A gear motor hangs off the inner side plate of a track unit, in line with the track's drive shaft. This part joins it to the plate and houses the shaft's inner bearing.

Zero is the plate's face; count toward the motor.
- **Plate:** 10 thick, with a 36 mm bore on the axis and four 5.5 holes on a 54 mm circle, at 0, 90, 180 and 270 degrees.
- **Bearing:** 20 × 42 × 12, from 4 to 16. Its outer ring must be free to slide 1 mm each way.
- **Shaft:** 27 mm across from the bearing at 4 out through the plate's bore, turning.
- **Coupling:** 30 mm across, from 20 to 74, turning.
- **Gearbox:** 60 mm square face at 80, spigot 50 × 3, four M5 threads on a 70 mm circle at 45 degrees.

The motor weighs 2.5 kg and reaches 160 mm beyond its face. Peak torque is 40 N m; the bearing takes 350 N. A chassis tube passes 67 mm from the axis. Splashed with water; 120 a year.

Shaft, bearing and gearbox must share one axis, or the coupling bends the shafts. I therefore turn the neck in one piece from 6061-T6, and bore the bearing seat and the gearbox's 50 mm recess in the same chucking.

The seat is 42.01 across and runs from 3 to 17, so the outer ring has its 1 mm each way. A 35.95 mm pilot, 4 long, centres the neck in the plate. Round the seat a 64 mm boss, 18 long, holds four M5 threads, 12 deep.

Behind the boss the outside drops to 52. That makes room for the gearbox screws to go in from behind the 8 mm flange. The wall left there is 4.5 mm, and 40 N m puts only 2.7 MPa of shear on it. Inside, a 43 mm bore clears the coupling by 6.5 mm. The flange is milled to the gearbox's 60 mm square.

The part in CadQuery (millimetres):

```python
"""Motor neck."""

import math
import cadquery as cq

BEARING = (20, 42, 12, 27)
_, SEAT_D, BEARING_W, _ = BEARING
PILOT_D, PILOT_L, HUB_BORE, SEAT_RELIEF, SEAT_Z = 36, 4, 30, 36, 3
END_FLOAT = 1  # the drive shaft's other bearing locates it; this one's outer ring can slide so far each way in its seat
NECK_L, NECK_D, NECK_BOSS, NECK_BOSS_L, NECK_PCD, NECK_THREAD = 80, 52, 64, 18, 54, 12
GEARBOX = 60
GEARBOX_PCD = 70
GEARBOX_PILOT = 50
NECK_FLANGE, NECK_FLANGE_D = 8, 82
CLEAR = {3: 3.4, 4: 4.5, 5: 5.5, 6: 6.6, 8: 8.5, 10: 10.5}
PITCH = {3: 0.5, 4: 0.7, 5: 0.8, 6: 1, 8: 1.25, 10: 1.5, 12: 1.75}
LEAD_IN = 0.5
SLIP = 0.05
HOUSING = SEAT_D + 0.01


def stepped(z, *steps, bore=False):
    """(r, z) along a turned face from z upward through steps of (diameter, to z), with a lead-in on each outer corner."""
    way, line = (1 if bore else -1), []
    for k, (d, to) in enumerate(steps):
        r = d / 2
        free = [n < 0 or n == len(steps) or (steps[n][0] - d) * way >= 2 * LEAD_IN for n in (k - 1, k + 1)]
        line += [(r + way * LEAD_IN, z), (r, z + LEAD_IN)] if free[0] else [(r, z)]
        line += [(r, to - LEAD_IN), (r + way * LEAD_IN, to)] if free[1] else [(r, to)]
        z = to
    return [p for k, p in enumerate(line) if k == 0 or math.dist(p, line[k - 1]) > 1e-6]


def tapped(d, thread):
    """A thread that goes down from z = 0, with its core hole running on below it."""
    core, deep = d - PITCH[d], thread + 1.7 * PITCH[d]
    return (
        cq.Workplane("XZ")
        .polyline([(0, 0), (d / 2, 0), (d / 2, -thread), (core / 2, -thread),
                   (core / 2, -deep), (0, -deep - 0.18 * core)])
        .close()
        .revolve(360, (0, 0), (0, 1))
    )


SEAT_STEPS = [(HUB_BORE, SEAT_Z - 1), (SEAT_RELIEF, SEAT_Z)]
OUTSIDE = stepped(-PILOT_L, (PILOT_D - SLIP, 0), (NECK_BOSS, NECK_BOSS_L), (NECK_FLANGE_D, NECK_L))
INSIDE = stepped(-PILOT_L, *SEAT_STEPS, (HOUSING, SEAT_Z + BEARING_W + 2 * END_FLOAT),
                 (SEAT_D + 1, NECK_L - PILOT_L), (GEARBOX_PILOT, NECK_L), bore=True)
NECK_WAIST = NECK_L - NECK_FLANGE - NECK_BOSS_L

neck = cq.Workplane("XZ").polyline(OUTSIDE + INSIDE[::-1]).close().revolve(360, (0, 0), (0, 1))

waist = (
    cq.Workplane("XY", origin=(0, 0, NECK_BOSS_L))
    .circle(NECK_FLANGE_D / 2 + 1)
    .circle(NECK_D / 2)
    .extrude(NECK_WAIST)
)
around_flange = (
    cq.Workplane("XY", origin=(0, 0, NECK_L))
    .circle(NECK_FLANGE_D)
    .rect(GEARBOX, GEARBOX)
    .extrude(-NECK_FLANGE)
)
gearbox_holes = (
    cq.Workplane("XY", origin=(0, 0, NECK_L))
    .polarArray(GEARBOX_PCD / 2, 45, 360, 4)
    .circle(CLEAR[5] / 2)
    .extrude(-NECK_FLANGE)
)
thread = tapped(5, NECK_THREAD).rotate((0, 0, 0), (0, 1, 0), 180).val()
threads = (
    cq.Workplane("XY")
    .polarArray(NECK_PCD / 2, 0, 360, 4)
    .eachpoint(lambda loc: thread.moved(loc))
)

result = neck.cut(waist).cut(around_flange).cut(gearbox_holes).cut(threads)
```
